Wheel body for the drive wheels of a powered wheelchair, 20 a year. All axial sizes are from the tyre's inner bead edge, outward.

The tyre is a 3.00-8 filled with solid foam, so it can't be squeezed over a full flange. It needs a bead seat of 203 mm diameter and 54 mm width between flanges of 226 mm.

The driving hub has a 96 mm flange whose face lies at 43 mm. It offers five M8 threads on a 76 mm circle and a centring pilot, 39.95 mm across and 6 mm high. The screws go in from outside. The drive shaft's end and its nut stand 2 mm out of the pilot, to 51 mm.

Peak torque is 115 N m. The wheel carries 1,350 N, and 600 N sideways at the tread, 178 mm from the axis. The outer side is visible and gets touched by hands. Wet pavements.

A foam-filled tyre has to slide on from one side, so only the outer flange is part of the rim. The inner end is left open at 203 mm, with five M5 threads for a separate flange ring. They sit in the 11 mm wall between bead seat and the 181 mm bore.

The rim is turned from a 6061-T6 billet, then milled. Twenty a year don't justify a casting tool. The web is 12 mm thick and meets the hub at 43 mm. A 40 mm recess finds the hub's pilot, so the screws don't have to centre the wheel. It is 9 mm deep, which clears the shaft's end by 1 mm.

Five windows leave five spokes, 28 mm wide, each in line with a screw. If one spoke took the whole side load, 600 N × 178 mm / 581 mm³ gives 184 MPa, below the alloy's yield of about 275 MPa. The 581 mm³ allow for the 5 mm slot along each spoke. Screw heads sit in 5 mm deep pockets. The dish, windows and slots have 0.4 mm chamfers for the hands.

The model, in CadQuery:

```python
"""Rim."""

import math
import cadquery as cq

PITCH = {5: 0.8}
TAP_DRILL = {5: 4.2}
CLEAR = {8: 9}


def polar(r, angle):
    return r * math.cos(math.radians(angle)), r * math.sin(math.radians(angle))


BEAD_D = 203
BEAD_W = 54
FLANGE_D, FLANGE_T, RIM_BORE, RIM_DISH = 226, 5, 181, (200, 4)
RIM_W = BEAD_W + FLANGE_T
RIM_WEB = 43
SPOKES = 5
SPOKE_W = 28
SPOKE_SLOT = (5, 84, 5)
WINDOW_R = (90, 22, 6)
RIM_EDGE = 0.4  # chamfer on the dish, windows and slots, where a hand meets them
OUTER_EDGE = 1.5
WHEEL_PCD, WHEEL_POCKET, RIM_PILOT, RING_PCD = 76, 17, (40, 9), 192  # pilot and ring screws
WHEEL_SCREWS = [polar(WHEEL_PCD / 2, 360 / SPOKES * i) for i in range(SPOKES)]
RING_SCREWS = [polar(RING_PCD / 2, 360 / SPOKES * i) for i in range(SPOKES)]
RING_TAP = (5, 13)


def turned(points):
    return cq.Workplane("XZ").polyline(points).close().revolve(360, (0, 0, 0), (0, 1, 0))


def blind_tap(d, depth):
    """The cutter for a blind tapped hole, from the origin up."""
    r, core = d / 2, TAP_DRILL[d] / 2
    deep = depth + 3 * PITCH[d]  # how deep the drill's full diameter goes
    tip = deep + core * math.tan(math.radians(20))
    return turned([(0, 0), (r, 0), (r, depth), (core, depth), (core, deep), (0.01, tip), (0, tip)])


def rim_window():
    """The opening between the spoke on +x and the next."""
    outer, nose, corner = WINDOW_R
    middle = 180 / SPOKES
    apex = polar(SPOKE_W / 2 / math.sin(math.pi / SPOKES), middle)
    start = math.degrees(math.asin(SPOKE_W / 2 / outer))
    return (
        cq.Workplane("XY", origin=(0, 0, RIM_WEB))
        .moveTo(*apex)
        .lineTo(*polar(outer, start))
        .threePointArc(polar(outer, middle), polar(outer, 2 * middle - start))
        .close()
        .extrude(face - RIM_WEB)
        .edges("|Z").sort(lambda e: e.Center().Length)[1:].fillet(corner)
        .edges("|Z").sort(lambda e: e.Center().Length)[0].fillet(nose)
    )


face, (slot_w, slot_end, slot_depth) = RIM_W - RIM_DISH[1], SPOKE_SLOT
pilot_top = RIM_WEB + RIM_PILOT[1]

rim = turned([
    (BEAD_D / 2 - OUTER_EDGE, 0),
    (BEAD_D / 2, OUTER_EDGE),
    (BEAD_D / 2, BEAD_W),
    (FLANGE_D / 2 - OUTER_EDGE, BEAD_W),
    (FLANGE_D / 2, BEAD_W + OUTER_EDGE),
    (FLANGE_D / 2, RIM_W - OUTER_EDGE),
    (FLANGE_D / 2 - OUTER_EDGE, RIM_W),
    (RIM_DISH[0] / 2, RIM_W),
    (RIM_DISH[0] / 2, face),
    (0, face),
    (0, pilot_top),
    (RIM_PILOT[0] / 2, pilot_top),
    (RIM_PILOT[0] / 2, RIM_WEB),
    (RIM_BORE / 2, RIM_WEB),
    (RIM_BORE / 2, 0),
])

window = rim_window()
for i in range(SPOKES):
    rim = rim.cut(window.rotate((0, 0, 0), (0, 0, 1), 360 / SPOKES * i))

front = cq.Workplane("XY", origin=(0, 0, face))
rim = (
    rim.copyWorkplane(front)
    .polarArray((WHEEL_PCD / 2 + slot_end) / 2, 0, 360, SPOKES)
    .slot2D(slot_end - WHEEL_PCD / 2 + slot_w, slot_w)
    .cutBlind(-slot_depth)
)
rim = rim.copyWorkplane(front).pushPoints(WHEEL_SCREWS).circle(WHEEL_POCKET / 2).cutBlind(-slot_depth)

flange = rim.faces(">Z").val()
spokes = rim.faces(cq.selectors.NearestToPointSelector((0, 0, face))).val()
edges = [edge for wire in flange.innerWires() + spokes.innerWires() for edge in wire.Edges()]
rim = rim.newObject(edges).chamfer(RIM_EDGE)

rim = rim.copyWorkplane(front).pushPoints(WHEEL_SCREWS).hole(CLEAR[8], face - RIM_WEB)
ring_tap = blind_tap(*RING_TAP)
for x, y in RING_SCREWS:
    rim = rim.cut(ring_tap.translate((x, y, 0)))

result = rim
```
